A robot's turret must turn 180° each way and be stopped at 182°, which no fixed stop allows. Please design the lever that the turret's pin pushes aside before it is caught.

Datum is the lever's pivot, a 16 mm shoulder screw on the base, 172 mm behind the turret's axis. The pin runs on a circle of 245 mm radius round that axis and wears a 44 mm rubber sleeve. Above the deck, the lever has the space from 17 to 40 mm, and the sleeve covers 16 to 40. At the level of the lever's underside, the base's connector housing stands 114 mm behind the pivot.

A block will be cut to match your flanks and will support them out to 60 mm from the pivot. At the stop the pin first presses 65 mm from the pivot; it then bends over 60 mm of travel, with 30 kN at most. The pin is mild steel and is meant to bend; the lever must not. It stands outdoors of all seals, in dust and washing water. Quantity: 400 a year.

The pin is the piece that should yield, so the lever has to be harder than mild steel: I take 42CrMo4, quenched and tempered, milled from plate and painted.

It tapers from a hub of 16 mm radius to a tip of 10 mm radius, 100 mm out, and so clears the connector housing by about 4 mm. Swung 34.5° aside, its tip centre stands about 261 mm from the turret's axis, 16 mm outside the pin's circle. A pin that returns from the other side therefore meets the tip from within and pushes almost square to the lever, which turns it easily.

Thickness is 22 mm, which leaves 1 mm of play under the screw's head and lies wholly within the sleeve's height.

At the stop the pin first presses only 5 mm beyond the lever's support. But the flank lies at about 60° to the pin's path, so while the pin bends it also slides some 60 mm × cos 60° = 30 mm toward the tip, and ends 35 mm beyond the support. At the support the section is about 22 × 25 mm, so 30 kN × 35 mm gives 1050 N m / 2.3 cm³ ≈ 460 MPa. Quenched and tempered plate of this thickness yields at 650 MPa or more, so the lever stays straight. The pin then presses about 95 mm out, and the straight flank ends at 100: before the series is made, a trial stop at full speed and load must show that the pin stays on the lever. One reamed 16 mm hole is the only other feature.

CAD program (build123d, mm):

```python
"""Swing stop. The origin is on the pivot's axis at the lever's underside, 17 mm above the deck; the tip points along +x."""

import math
from collections import namedtuple
from build123d import *

ORIGIN = Vector(0, 0, 0)
BACK, FAR, UP = Vector(1, 0, 0), Vector(0, 1, 0), Vector(0, 0, 1)


class View(namedtuple("View", "origin u v n")):
    """A drawing plane: outlines are given along u and v, levels along n."""

    def at(self, u, v, level=0):
        return self.origin + self.u * u + self.v * v + self.n * level

    def spots(self, points, level):
        return [self.at(u, v, level) for u, v in points]


PLAN = View(ORIGIN, BACK, FAR, UP)


def aimed(at, way, toward, turn=0):
    """Stands a piece on a point, with its z along way and its x toward a direction."""
    return Plane(Vector(at), x_dir=toward, z_dir=way).location * Rot(0, 0, turn)


def place(at, way, turn=0):
    """Stands a round piece on a point, with its z along way."""
    return aimed(at, way, FAR if abs(way.X) > 0.1 else BACK, turn)


def polar(radius, angle, centre=(0, 0)):
    return centre[0] + radius * math.cos(math.radians(angle)), centre[1] + radius * math.sin(math.radians(angle))


def shrunk(circles, by):
    return [(u, v, r - by) for u, v, r in circles]


def string(circles):
    """The arcs (start, middle, end) of an outline; straight lines join them."""
    headings = []
    for (u0, v0, r0), (u1, v1, r1) in zip(circles, circles[1:] + circles[:1]):
        headings.append(math.degrees(math.atan2(v1 - v0, u1 - u0) + math.asin((r0 - r1) / math.hypot(u1 - u0, v1 - v0))))
    arcs = []
    for k, (u, v, r) in enumerate(circles):
        sweep = (headings[k] - headings[k - 1]) % 360 - 360 * (r < 0)
        arcs.append([polar(r, headings[k - 1] - 90 + sweep * part, (u, v)) for part in (0, 0.5, 1)])
    return arcs


def wire(view, circles, level):
    if len(circles) == 1:
        u, v, r = circles[0]
        return Wire.make_circle(r, Plane(view.at(u, v, level), x_dir=view.u, z_dir=view.n))
    arcs, edges = [view.spots(arc, level) for arc in string(circles)], []
    for arc, following in zip(arcs, arcs[1:] + arcs[:1]):
        edges += [Edge.make_three_point_arc(*arc), Edge.make_line(arc[2], following[0])]
    return Wire(edges)


def prism(view, circles, start, end, draft=0):
    """The outline drawn out from one level to another; with draft it narrows on the way."""
    if not draft:
        return Solid.extrude(Face(wire(view, circles, start)), view.n * (end - start))
    return Solid.make_loft([wire(view, circles, start), wire(view, shrunk(circles, abs(end - start) * math.tan(math.radians(draft))), end)], ruled=True)


def chamfered(profile):
    """Points (radius, z) of a turned section given as (diameter, z) or (diameter, z, chamfer)."""
    points, out = [Vector(p[0] / 2, p[1]) for p in profile], []
    for k, p in enumerate(profile):
        neighbours = (points[k - 1], points[(k + 1) % len(points)])
        out += [points[k] + (q - points[k]).normalized() * p[2] for q in neighbours] if len(p) > 2 else [points[k]]
    return [(p.X, p.Y) for p in out]


def section(profile):
    return Face(Wire.make_polygon([(r, 0, z) for r, z in chamfered(profile)]))


def turned(profile, at=ORIGIN, way=UP):
    return Solid.revolve(section(profile), 360, Axis.Z).moved(place(at, way))


class Holes(namedtuple("Holes", "way spots d depth kind head through above pitch", defaults=("drill", None, False, 0, 0))):
    """Drilled, tapped or reamed holes from a face that looks along way; head is a counterbore (diameter, depth), and above how far the metal may rise over the spot."""

    @property
    def drilled(self):
        return self.depth if self.through or self.kind != "tap" else self.depth + 2.5 * self.pitch

    def solids(self):
        profile = [(self.head[0], self.above), (self.head[0], -self.head[1]), (self.d, -self.head[1])] if self.head else [(self.d, self.above)]
        profile.append((self.d, -self.depth))
        if self.drilled > self.depth:
            profile += [(self.d - self.pitch, -self.depth), (self.d - self.pitch, -self.drilled)]
        tool = turned([(0, self.above), *profile, (0, -self.drilled)])
        return [tool.moved(place(spot, self.way)) for spot in self.spots]

    def threads(self):
        return [{"male": False, "d": self.d, "pitch": self.pitch, "from": spot, "to": spot - self.way * self.depth} for spot in self.spots]

    def seats(self):
        """Where the screws' heads bear."""
        return [spot - self.way * (self.head[1] if self.head else 0) for spot in self.spots]


def reamed(way, spots, d, depth, through=False):
    return Holes(way, spots, d, depth, "ream", None, through)


def machine(features):
    """Cuts the features from the part that is being built."""
    for feature in features:
        add(feature.solids(), mode=Mode.SUBTRACT)


SWING_T = 22
SWING_L = 100
SWING_HUB_R = 16
SWING_TIP_R = 10
SWING_PIVOT = 16
SWING_STOP = [(0, 0, SWING_HUB_R), (SWING_L, 0, SWING_TIP_R)]
SWING_STOP_CUTS = [reamed(UP, [Vector(0, 0, SWING_T)], SWING_PIVOT, SWING_T, True)]
view = PLAN
outline = SWING_STOP
low = 0
high = SWING_T
cuts = SWING_STOP_CUTS

with BuildPart() as plate:
    add(prism(view, outline, low, high))
    machine(cuts)

result = plate.part
```
